A vacuum pump stands on four mounts, and this is the upper half of each: it centres a steel sleeve in the pump's foot rail, keeps metal off metal and holds the rail down. Heights count from the floor. The rail is a plate from 11.5 to 15 mm with a 13.4 mm hole, from which a slot up to 9.8 mm wide runs out to the edge; the part drops in from above. About 10.5 mm from the hole's centre the wall of the motor's deck rises from the rail, with a 2 mm fillet at its foot. The sleeve is 9 mm across and 19.5 mm high, with a collar 18 mm across from 17 to 18.5 mm, and becomes one piece with this part. An M6 screw holds it to the floor. A separate pad below, 12.5 mm high before the rail squeezes it, carries the weight. If the machine is tipped, one mount may have to hold about 200 N. Room air is 5 to 45 °C; 12,000 are needed a year.

The part must be soft, grip the sleeve for good and still not pull through the rail. I mould it in natural rubber straight onto the sleeve, so no separate fixing is needed.

A 13 mm waist fills the 13.4 mm hole and is too wide to escape through the 9.8 mm slot. It ends at 12.5 mm, where the pad begins, and its last millimetre tapers to 12 mm to find the hole.

The head is 20 mm across and rests on the rail. It buries the collar, with 1 mm of rubber round its rim and 2 mm between collar and rail. When the pump is tipped, 200 N presses on about 90 mm² of that layer, or 2.2 MPa, and the steel collar backs it up. Beside the deck, the fillet reaches up to 0.5 mm into the head's lower edge; only the rim outside the collar meets it, and the soft rubber gives way. The outline has no undercut apart from the sleeve itself, so it leaves a simple mould.

The part in build123d (millimetres):

```python
"""Isolator. The upper half of a mount: it drops into the rail from above."""

from build123d import *

RAIL_TOP = 15
FOOT_WALL = 3.5
ISOLATOR_D = 20
ISOLATOR_WAIST = 13
ISOLATOR_TOP = 19.5
INSERT_D = 9
INSERT_HEAD_D = 18
INSERT_HEAD = (17, 18.5)


def turned(*profile):
    """A solid of revolution through corners (diameter, z)."""
    with BuildPart() as piece:
        with BuildSketch(Plane.XZ):
            Polygon(*[(d / 2, z) for d, z in profile], align=None)
        revolve(axis=Axis.Z)
    return piece.part


def isolator_skin():
    under = RAIL_TOP - FOOT_WALL + 1
    return turned((0, under), (ISOLATOR_WAIST - 1, under), (ISOLATOR_WAIST, under + 1), (ISOLATOR_WAIST, RAIL_TOP), (ISOLATOR_D, RAIL_TOP),
                  (ISOLATOR_D, ISOLATOR_TOP - 0.5), (ISOLATOR_D - 1, ISOLATOR_TOP), (0, ISOLATOR_TOP))


def isolator_insert_blank():
    """Its collar, bedded in the rubber, is wider than the rail's hole"""
    low, high = INSERT_HEAD
    return turned((0, 0), (INSERT_D - 1, 0), (INSERT_D, 0.5), (INSERT_D, low), (INSERT_HEAD_D, low), (INSERT_HEAD_D, high), (INSERT_D, high), (INSERT_D, ISOLATOR_TOP), (0, ISOLATOR_TOP))


with BuildPart() as isolator:
    add(isolator_skin())
    add(isolator_insert_blank(), mode=Mode.SUBTRACT)

result = isolator.part
```
